- Foot of a robot's folding camera mast: upright for driving, laid back 90° by hand.
- Datum: the fold's axis, with the mast upright.
- Fork: 25.2 wide inside, M6 bolt, a 1.6 friction washer on either side.
- A fixed Ø6 pin crosses the fork, 16 behind and 16 below the axis. It must stop the mast in both positions.
- Mast tube Ø22, bore 18, its end 40 above the axis.
- A latch hook sits on the front, 11.5 ahead of the axis, held by an M4 screw 8 above it.
- A 3 mm camera lead enters from the right, 26 above the axis, through a grommet for a Ø9 hole, and goes up the tube.
- Load: 100 N at 217 above the axis, forward, back or sideways.
- Rain gets into the tube. 30 a year.

One pin can stop both positions if the same rear surface meets it twice. The pin's near side is 13 from the axis both ways, so the body is Ø26. It reaches 19 below the axis to touch the pin when upright. Laid back, it touches 16 above the axis.

It is turned from 6061 bar, with flats 22 apart milled for the washers and one at 11.5 in front for the hook. The hook's M4 thread is 8 deep and ends short of the middle.

The tube is glued over a spigot of Ø17.7 × 20, which leaves 0.15 all round for the glue. A Ø12 bore takes the lead from its side hole up into the tube. At the spigot's root the push gives 100 × 177 / 429 mm³ = 41 MPa, which is low for 6061-T6.

Water would collect at the bore's floor. A Ø3 drain there points rearward, so it is at the bore's lowest side with the mast lying too, though the pin then covers part of its mouth. The tube's Ø18 bore then lies 3 lower than the Ø12 one, so water up to 3 deep stays in the tube behind the spigot and runs out only when the mast is raised.

The part in CadQuery (millimetres):

```python
"""Mast knuckle."""

import cadquery as cq

PITCH = {3: 0.5, 4: 0.7, 5: 0.8, 6: 1, 8: 1.25}
LEAD_IN = 0.5
GROMMET_D = 9
FOLD_Z = 216
TUBE_LOW = 256
TUBE_D = 22
TUBE_WALL = 2
KNUCKLE_D, KNUCKLE_FLATS, HEEL, KNUCKLE_FLAT_TOP, KNUCKLE_SPIGOT, KNUCKLE_BORE, KNUCKLE_BORE_LOW = 26, 22, 19, 18, 20, 12, 18
LEAD_HOLE_AT = 26
KEEPER_AT = 11
KEEPER_FLAT = 11.5
KEEPER_THREAD = 8
DRAIN_D = 3
DRAIN_AT = 17
GLUE_GAP = 0.3


def spun(points):
    """Revolves a half section of (radius, z) about Z."""
    return cq.Workplane("XZ").polyline(points).close().revolve(360, (0, 0, 0), (0, 1, 0))


def tapped(spot, d, face, depth, plane):
    """Blind threads from a face, over a core hole that is two pitches deeper and ends in the drill's point."""
    pitch = PITCH[d]
    core, floor = (d - pitch) / 2, depth + 2 * pitch
    section = [(0, 0), (d / 2, 0), (d / 2, depth), (core, depth), (core, floor), (0, floor + 0.6 * core)]
    plug = spun([(r, face - z) for r, z in section])
    return cq.Workplane(obj=plug.val().moved(plane.location * cq.Location(spot)))


def block(x, y, z):
    """A box between the limits x, y and z."""
    return (
        cq.Workplane("XY")
        .box(abs(x[1] - x[0]), abs(y[1] - y[0]), abs(z[1] - z[0]))
        .translate((sum(x) / 2, sum(y) / 2, sum(z) / 2))
    )


FRONT = cq.Plane((0, 0, 0), (1, 0, 0), (0, -1, 0))  # (x, z), its normal toward the nose


def mast_knuckle_section():
    r, spigot, seat, c = KNUCKLE_D / 2, TUBE_D / 2 - TUBE_WALL - GLUE_GAP / 2, TUBE_LOW - FOLD_Z, LEAD_IN
    top = seat + KNUCKLE_SPIGOT
    return [(0, -HEEL), (r - 1, -HEEL), (r, 1 - HEEL), (r, seat - 1), (r - 1, seat), (spigot, seat), (spigot, top - c), (spigot - c, top), (KNUCKLE_BORE / 2, top), (KNUCKLE_BORE / 2, KNUCKLE_BORE_LOW), (0, KNUCKLE_BORE_LOW - 0.3 * KNUCKLE_BORE)]


p = spun(mast_knuckle_section())
for s in (1, -1):
    p = p.cut(block((s * KNUCKLE_FLATS / 2, s * KNUCKLE_D), (-KNUCKLE_D, KNUCKLE_D), (-HEEL, KNUCKLE_FLAT_TOP)))
p = p.cut(cq.Workplane("YZ").circle(6.1 / 2).extrude(KNUCKLE_D, both=True))
p = p.cut(block((-KNUCKLE_D, KNUCKLE_D), (-KNUCKLE_D, -KEEPER_FLAT), (-HEEL, KNUCKLE_FLAT_TOP)))
p = p.cut(cq.Workplane("YZ").center(0, LEAD_HOLE_AT).circle(GROMMET_D / 2).extrude(-KNUCKLE_D))
p = p.cut(cq.Workplane(FRONT).center(0, DRAIN_AT).circle(DRAIN_D / 2).extrude(-KNUCKLE_D))
p = p.cut(tapped((0, KEEPER_AT - 3, 0), 4, KEEPER_FLAT, KEEPER_THREAD, FRONT))

result = p
```
